- Rim round the top of a robot's cabinet: it holds the cladding's upper edge and the switches. 10 a year.
- Datum: cabinet centre in plan (x long), height from the floor.
- It hangs under two long rails, underside at 813 mm, with M5 slot nuts at x ±200, y ±218.
- Posts, 40 mm square, pass at x ±374, y ±218; their outer corners are rounded by 19.5 mm.
- Cladding: inner faces at x ±438 and y ±296, corner radius 44. M4 screws at 800 mm: five per long side (−341, −108, 49, 207, 364, seen from outside) and ±180 on the ends.
- Stop buttons, 22 mm barrels: (412, 254) and (−412, −254). Isolator, the same barrel: (250, 266).
- M12×1.5 cable gland: (267, −266).
- Cables rise through the middle. Air leaves lower down, through the end cladding.
- Load: 100 N on a stop button.

The ledge must be a flat panel for switches and an upright face for cladding screws. A folded tray does both: 4 mm sheet, 876 × 592 mm, with 32 mm flanges turned down. At ten a year it is cut by laser and folded, with no tool. Aluminium 5052 folds well.

The flanges stop short of the corners, at ±380 and ±200 mm. The plate's own corners are rounded to follow the cladding, and no corner has to be welded.

A stop button sits 212 mm beyond the nearest M5 screw. 100 N there gives 21 N·m, and the flanged strip, with about 1140 mm³ of section, sees 19 MPa, the bare sheet beyond it 24.

The 4 mm sheet also gives the M4 threads nearly six turns. Their holes come within 3 mm of the bend, and folding would pull them out of round, so they are drilled and tapped after it. The post holes have 0.4 mm of play all round. A 598 × 386 mm opening leaves the middle to cables. Powder coating covers what shows.

CAD program (CadQuery, mm):

```python
"""Cabinet ledge."""

import cadquery as cq


def corners(x, y):
    return [(x, y), (-x, y), (-x, -y), (x, -y)]


DECK_Z = 903
PANEL_HOLE = 22.3


def both_ends(spots):
    return [*spots, *[(-x, -y) for x, y in spots]]


CLAD_X = 440
CLAD_Y = 298
CLAD_SHEET = 2
CLAD_CORNER = 44
ISOLATOR_AT = (250, 266)
TRAY_SHEET, TRAY_FLANGE, TRAY_SIDE, TRAY_END = 4, 32, 380, 200  # thickness, flange, half lengths of the flanges
PROFILE, DECK_THICKNESS, POST_X, POST_Y = 40, 10, 374, 218
POST_TOP = DECK_Z - DECK_THICKNESS
LEDGE_TOP = POST_TOP - 2 * PROFILE
CROSS_X = (-319, -215, 215, 319)
UPPER_ROW = 800
UPPER_SCREWS = (-341, -108, 49, 207, 364)
END_SCREWS = (-180, 180)
STOP_AT = (412, 254)
STOP_LEAD_SPOT = (267, -266)
LEDGE_SCREWS = corners(200, POST_Y)
CROSS_LENGTH = 2 * POST_Y - PROFILE
SCREW_CLEAR = 5.5
FLANGE_THREAD, LEAD_THREAD = 4, 12


def folded(half_length, half_width):
    """A sheet along x with a flange folded down at either side."""
    bottom = cq.Workplane("XY", origin=(0, 0, LEDGE_TOP - TRAY_FLANGE))
    centered = (True, True, False)
    inside = (
        bottom.box(2 * half_length, 2 * (half_width - TRAY_SHEET), TRAY_FLANGE - TRAY_SHEET, centered=centered)
        .edges("|X and >Z")
        .fillet(TRAY_SHEET)
    )
    return (
        bottom.box(2 * half_length, 2 * half_width, TRAY_FLANGE, centered=centered)
        .edges("|X and >Z")
        .fillet(2 * TRAY_SHEET)
        .cut(inside)
    )


def turned(shape, angle):
    return shape.rotate((0, 0, 0), (0, 0, 1), angle)


# The sheet with its four flanges for the cladding
x, y, bend = CLAD_X - CLAD_SHEET, CLAD_Y - CLAD_SHEET, 2 * TRAY_SHEET
top = cq.Workplane("XY", origin=(0, 0, LEDGE_TOP))
tray = (
    top.rect(2 * (x - bend), 2 * (y - bend))
    .extrude(-TRAY_SHEET)
    .edges("|Z")
    .fillet(CLAD_CORNER - bend)
    .union(folded(TRAY_SIDE, y))
    .union(turned(folded(TRAY_END, x), 90))
)

# The opening in the middle and the passages for the posts
opening = (
    top.rect(2 * CROSS_X[-1] - PROFILE, CROSS_LENGTH - 10)
    .extrude(bend, both=True)
    .edges("|Z")
    .fillet(15)
)
posts = (
    top.center(POST_X, POST_Y)
    .rect(PROFILE + 0.8, PROFILE + 0.8)
    .extrude(bend, both=True)
    .edges("|Z and >X and >Y")
    .fillet(PROFILE / 2 - 0.5)
    .mirror("YZ", union=True)
    .mirror("XZ", union=True)
)
tray = tray.cut(opening).cut(posts)

# Holes in the sheet
for diameter, spots in (
    (PANEL_HOLE, [*both_ends([STOP_AT]), ISOLATOR_AT]),
    (SCREW_CLEAR, LEDGE_SCREWS),
    (LEAD_THREAD, [STOP_LEAD_SPOT]),
):
    tray = tray.cut(top.pushPoints(spots).circle(diameter / 2).extrude(-TRAY_SHEET))

# Threads in the flanges
side_holes = (
    cq.Workplane("XZ", origin=(0, -y, 0))
    .pushPoints([(s, UPPER_ROW) for s in UPPER_SCREWS])
    .circle(FLANGE_THREAD / 2)
    .extrude(-TRAY_SHEET)
)
end_holes = (
    cq.Workplane("YZ", origin=(x, 0, 0))
    .pushPoints([(s, UPPER_ROW) for s in END_SCREWS])
    .circle(FLANGE_THREAD / 2)
    .extrude(-TRAY_SHEET)
)
for drillings in (side_holes, end_holes):
    tray = tray.cut(drillings).cut(turned(drillings, 180))

result = tray
```
